Each jaw of a gripper presses a rubber pad on the work with up to 900 N, and this part holds the pad to the jaw's finger. The pad's centre is the datum. In front lie an 80 x 120 mm shim and the pad's backing plate, with six M5 threads at 33.5 mm to each side and at 0 and ±41 mm along the finger. Behind is the flat face of a 50.8 mm wide aluminium finger, which ends 32 mm below the datum. On one jaw there is a block of the same width between them, 48 mm long and centred 5 mm lower. Pads are changed on the spot with an ordinary key. Twenty pieces a year.

Changing a pad on the spot means reaching its screws from behind, beside the finger, so the carrier has to be wider than the finger. At 80 mm it overhangs by 14.6 mm on each side. The screws' axes stand 8.1 mm off the finger's flank, which leaves room for a 3.5 mm weld bead and the 4.25 mm radius of an M5 head, and very little more.

It is a plain plate, laser cut from 6 mm 6061 with six drilled 5.5 mm holes, and is welded on. The harder case is the jaw with the short block. There the plate sticks out 42.5 mm past its support and carries about 311 N of the pad's force, which bends it to 6,600 / 480 = 14 MPa. At 123 mm long it shows 1.5 mm past the shim at each end.

The part in OpenSCAD (millimetres):

```openscad
// Pad carrier.

$fn = 96;

PLATE_R = 2;
CARRIER_W = 80;
CARRIER_L = 123;
CARRIER_T = 6;
PAD_SCREWS = [for (x = [33.5, -33.5], y = [-41, 0, 41]) [x, y]];
CLEAR_5 = 5.5;
eps = 0.01;

module drilled(points, d, depth) {
    for (p = points)
        translate([p[0], p[1], -eps])
            cylinder(d = d, h = depth + 2 * eps);
}

module rounded(w, h, r) {
    offset(r = r)
        square([w - 2 * r, h - 2 * r], center = true);
}

difference() {
    linear_extrude(height = CARRIER_T)
        rounded(CARRIER_W, CARRIER_L, PLATE_R);
    drilled(PAD_SCREWS, CLEAR_5, CARRIER_T);
}
```
